Both chain rows of a road crankset, 52 and 36 teeth, must be carried on the right arm. z = 0 is the seat on the arm, inboard positive; angles start at the arm, anticlockwise seen from inboard.

- Rows centred at z = -4.25 (52) and +3.25 (36). Chain: 12.7 mm pitch, 7.75 mm rollers, 2.2 mm inside.
- Boss: 42 mm, ten flutes of 4.5 mm radius, 2 mm deep, 3.3 mm high, on a 47 mm seat.
- Lockring: 46 mm head, underside at z = 3.5.
- The arm, up to 40 mm wide, falls away from z = 0 at 20 mm radius to -8.8 at 69 mm and -13.9 at 106 mm.
- Four steel pins lift the chain outward: 3 mm shanks, 5.5 mm heads seated at z = -3.7, tails at -5.8, on 98 mm radius from 53.5 degrees.
- An optional 8 mm peg sits behind the arm at 91.5 mm radius.

Torque is 220 N m. The chain must also drop inward readily. Keep it light. Yearly need: 20,000.

One piece of 7075 carries both rows, which saves a spider and its bolts; a worn row then costs both. The blank is forged as a dish, turned, and milled from both sides.

The hub is 3.5 mm thick under the lockring. Its lobes see 11 kN on 66 mm², about 167 MPa, before the clamp's friction helps. From there the back dishes outboard to z = -5.8, where it is clear of the arm by at least 3 mm. Eight spokes, tapering from 10 to 6 mm, pass under the small row and run on to the large one.

Teeth are 1.9 mm thick for the 2.2 mm chain and bevelled at the tips to guide it on. Gullets have a 4 mm radius for rollers of 3.9 mm radius. A 3.5 mm groove behind the small row gives the chain room. Each pin sits in a relief 7 mm wide that lets the lifted link in, and six teeth, in two groups of three, are 1 mm short to let the chain down. A lug behind the arm holds the peg's hole.

The model, in CadQuery:

```python
"""Chainring."""

import cadquery as cq
from math import acos, atan2, cos, degrees, hypot, pi, radians, sin, tan

ARM_AT = {"left": 39, "right": 43}  # from the middle of the frame
RING_SPLINE = (42, 10, 4.5, 2)
LOBE_R = 3
CHAIN_PITCH, GULLET_R = 12.7, 4  # derailleur chain to ISO 9633, rollers 7.75
CHAINLINE, ROW_GAP = 43.5, 7.5
BIG, SMALL = 52, 36
TIP_D, PHASE = {BIG: 214, SMALL: 150}, {BIG: 0, SMALL: 2.5}
ROW_Z = {teeth: ARM_AT["right"] - CHAINLINE + way * ROW_GAP / 2 for teeth, way in ((BIG, -1), (SMALL, 1))}
TOOTH_R, TOOTH_T, TOOTH_EDGE, BEVEL_L = 1.3, 1.9, 0.8, 3  # one bevel for all teeth
TIP_STOCK = 0.25  # the turned rim stands beyond the tips
GATE_TEETH, GATE_CUT = (1, 2, 3), 1  # short teeth, twice a turn, that let the chain down
RING_HUB_R, RING_HUB_T, RECESS_D = 28, 6.3, 47
RING_BORE, RECESS_Z = 37, 3.5  # under the lockring
SMALL_RIM_R, SMALL_RIM_Z, SMALL_RIM_BACK = 61, 3, 0.5
BEAD_R, BEAD_W, BEAD_H = 64.5, 1, 0.4
GROOVE_AT, GROOVE_R, GROOVE_END = 68, 1.75, 78  # room for the chain behind the small row
BIG_RIM_R, BIG_RIM_Z, LONG_WINDOW_R = 86.5, -2.2, 89.5
TAPER_END = 100.5  # from here out the rim is as thin as a tooth, to pass between the chain's plates
DISH_R, DISH_BLEND, BACK_R, BACK_Z = (47, 69), 50, 100, -5.8  # the outboard face
PAIR_AT, PAIR_SPREAD = (50.5, 139), 34  # two pairs of spokes on each side of the arm
SPOKE_ANGLES = [pair + way * PAIR_SPREAD / 2 for pair in PAIR_AT for way in (-1, 1)]
SPOKE_W = (10, 6)  # at hub and rim
NOSE_R, ROOT_R, CORNER_R = 4, 9, {SMALL_RIM_R: 8, BIG_RIM_R: 6}
PEG_AT, PEG_D, PEG_LUG_R = 91.5, 8, 7
PINS, PIN_AT, PIN_PHASE, PIN_Z = 4, 98, 53.5, -3.7
PIN_HOLE = 3.1
RELIEFS = [((0, 0), (5, -11), 7, PIN_Z), ((-1.5, 2), (-3, 6), 5, PIN_Z + 0.4)]  # from, to, width, floor
FAR = 60  # beyond any piece's thickness


def turned(point, angle):
    c, s = cos(radians(angle)), sin(radians(angle))
    return cq.Vector(point.x * c - point.y * s, point.x * s + point.y * c)


def polar(radius, angle):
    return turned(cq.Vector(radius, 0), angle)


def spline(d, flutes, flute_r, depth):
    return (
        cq.Sketch()
        .circle(d / 2)
        .parray(d / 2 - depth + flute_r, 0, 360, flutes)
        .circle(flute_r, mode="s")
        .reset()
        .vertices()
        .fillet(LOBE_R)
        .reset()
    )


def pitch_radius(teeth):
    return CHAIN_PITCH / 2 / sin(pi / teeth)


def tooth(teeth, cut=0):
    """From the bottom of one gullet, over a tooth on the x axis, to the bottom of the next."""
    seat = polar(pitch_radius(teeth), -180 / teeth)
    tip = cq.Vector(TIP_D[teeth] / 2 - cut - TOOTH_R, 0)
    normal = turned((tip - seat).normalized(), degrees(acos((GULLET_R + TOOTH_R) / (tip - seat).Length)))
    inward = seat.normalized() * -1
    root, foot, top = seat + inward * GULLET_R, seat + normal * GULLET_R, tip - normal * TOOTH_R
    dip = seat + (inward + normal).normalized() * GULLET_R
    flank = [root, dip, foot, top]
    return [*flank, tip + cq.Vector(TOOTH_R, 0), *(cq.Vector(p.x, -p.y) for p in reversed(flank))]


def sprocket(teeth):
    cuts = [GATE_CUT * (teeth == BIG and k % (BIG // 2) in GATE_TEETH) for k in range(teeth)]
    start = turned(tooth(teeth)[0], PHASE[teeth])
    row = cq.Workplane("XY").moveTo(start.x, start.y)
    for k, cut in enumerate(cuts):
        points = [turned(p, PHASE[teeth] + 360 * k / teeth) for p in tooth(teeth, cut)]
        _, dip, foot, top, crown, next_top, next_foot, next_dip, next_root = [(p.x, p.y) for p in points]
        row = (
            row.threePointArc(dip, foot)
            .lineTo(*top)
            .threePointArc(crown, next_top)
            .lineTo(*next_foot)
            .threePointArc(next_dip, next_root)
        )
    return row.close()


def tooth_section(teeth):
    """A row's bevelled tip, from its inboard face round to its outboard face."""
    tip, z = TIP_D[teeth] / 2 + TIP_STOCK, ROW_Z[teeth]
    return [(tip - BEVEL_L, z + TOOTH_T / 2), (tip, z + TOOTH_EDGE / 2), (tip, z - TOOTH_EDGE / 2), (tip - BEVEL_L, z - TOOTH_T / 2)]


def ring_section():
    """The turned dish: domed hub, small row, groove and large row."""
    small, big = tooth_section(SMALL), tooth_section(BIG)
    hub, rim, bore = (RECESS_D / 2, RING_HUB_T), (SMALL_RIM_R, SMALL_RIM_Z), (RING_BORE / 2, 0)
    roof, floor, back = (GROOVE_AT, small[3][1]), (GROOVE_AT, small[3][1] - 2 * GROOVE_R), (BACK_R, BACK_Z)
    bead = small[0][1] + BEAD_H

    # the dome leaves the hub level
    lean = atan2(hub[1] - rim[1], rim[0] - hub[0])
    dome_r = (rim[0] - hub[0]) / sin(2 * lean)
    dome = (hub[0] + dome_r * sin(lean), hub[1] - dome_r * (1 - cos(lean)))

    # the blends at both ends of the dish's slope
    slope = atan2(-BACK_Z, DISH_R[1] - DISH_R[0])
    reach = DISH_BLEND * tan(slope / 2)
    dx, dz = reach * cos(slope), reach * sin(slope)

    return (
        cq.Workplane("XZ")
        .moveTo(*bore)
        .lineTo(bore[0], RECESS_Z)
        .lineTo(hub[0], RECESS_Z)
        .lineTo(*hub)
        .threePointArc(dome, rim)
        .polyline(
            [(BEAD_R, bead), (BEAD_R + BEAD_W, bead), (BEAD_R + 2 * BEAD_W, small[0][1]), *small, roof],
            includeCurrent=True,
        )
        .threePointArc((GROOVE_AT - GROOVE_R, roof[1] - GROOVE_R), floor)
        .polyline(
            [(GROOVE_END, floor[1]), (BIG_RIM_R, BIG_RIM_Z), (TAPER_END, big[0][1]), *big, (TAPER_END, big[3][1]), back],
            includeCurrent=True,
        )
        .lineTo(DISH_R[1] + reach, BACK_Z)
        .tangentArcPoint((DISH_R[1] - dx, BACK_Z + dz), relative=False)
        .lineTo(DISH_R[0] + dx, -dz)
        .tangentArcPoint((DISH_R[0] - reach, 0), relative=False)
        .close()
    )


def windows(rim):
    """The eight openings between the spokes, from the hub out to one of the rims."""
    root, end = (RING_HUB_R - 1, SPOKE_W[0] / 2), (LONG_WINDOW_R + 1, SPOKE_W[1] / 2)
    spoke = [(root[0], -root[1]), (end[0], -end[1]), end, root, (root[0], -root[1])]
    sketch = cq.Sketch().circle(rim)
    if rim == BIG_RIM_R:
        corner = polar(LONG_WINDOW_R, SPOKE_ANGLES[-1])
        first, last = (corner.x, corner.y), (corner.x, -corner.y)
        sketch = sketch.segment((0, 0), first).arc(first, (-LONG_WINDOW_R, 0), last).close().assemble().clean()
    sketch = sketch.circle(RING_HUB_R, mode="s")
    for a in SPOKE_ANGLES:
        for way in (1, -1):
            sketch = sketch.polygon(spoke, way * a, mode="s")
    sketch = sketch.push([(PEG_AT, 0)]).circle(PEG_LUG_R, mode="s").reset()

    openings = []
    for window in sketch.faces().vals():
        nose = any(e.Length() < 2 * NOSE_R for e in window.Edges())
        corners = [v for v in window.Vertices() if abs(v.Y) > 1 and hypot(v.X, v.Y) >= RING_HUB_R + 1]
        window = window.fillet2D(CORNER_R[rim], corners)
        corners = [v for v in window.Vertices() if abs(v.Y) > 1 and hypot(v.X, v.Y) < RING_HUB_R + 1]
        openings.append(window.fillet2D(NOSE_R if nose else ROOT_R, corners))
    return cq.Workplane("XY").newObject(openings)


def relief(start, end, width, floor):
    """The cutter for one pin's relief, with the pin on the x axis."""
    dx, dy = end[0] - start[0], end[1] - start[1]
    middle = (PIN_AT + (start[0] + end[0]) / 2, (start[1] + end[1]) / 2, floor)
    return (
        cq.Workplane("XY", origin=middle)
        .slot2D(hypot(dx, dy) + width, width, degrees(atan2(dy, dx)))
        .extrude(FAR)
    )


ring = (
    sprocket(BIG)
    .extrude(-FAR)
    .union(sprocket(SMALL).extrude(FAR))
    .intersect(ring_section().revolve(360, (0, 0, 0), (0, 1, 0)))
    .cut(windows(BIG_RIM_R).extrude(-FAR).translate((0, 0, SMALL_RIM_BACK)))
    .cut(windows(SMALL_RIM_R).extrude(FAR))
    .cut(cq.Workplane("XY").placeSketch(spline(*RING_SPLINE)).extrude(FAR))
)
for slot in RELIEFS:
    for k in range(PINS):
        ring = ring.cut(relief(*slot).rotate((0, 0, 0), (0, 0, 1), PIN_PHASE + 360 * k / PINS))

below = cq.Workplane("XY", origin=(0, 0, -FAR))
ring = ring.cut(below.polarArray(PIN_AT, PIN_PHASE, 360, PINS).circle(PIN_HOLE / 2).extrude(2 * FAR))
ring = ring.cut(cq.Workplane("XY", origin=(PEG_AT, 0, -FAR)).circle(PEG_D / 2).extrude(2 * FAR))

result = ring
```
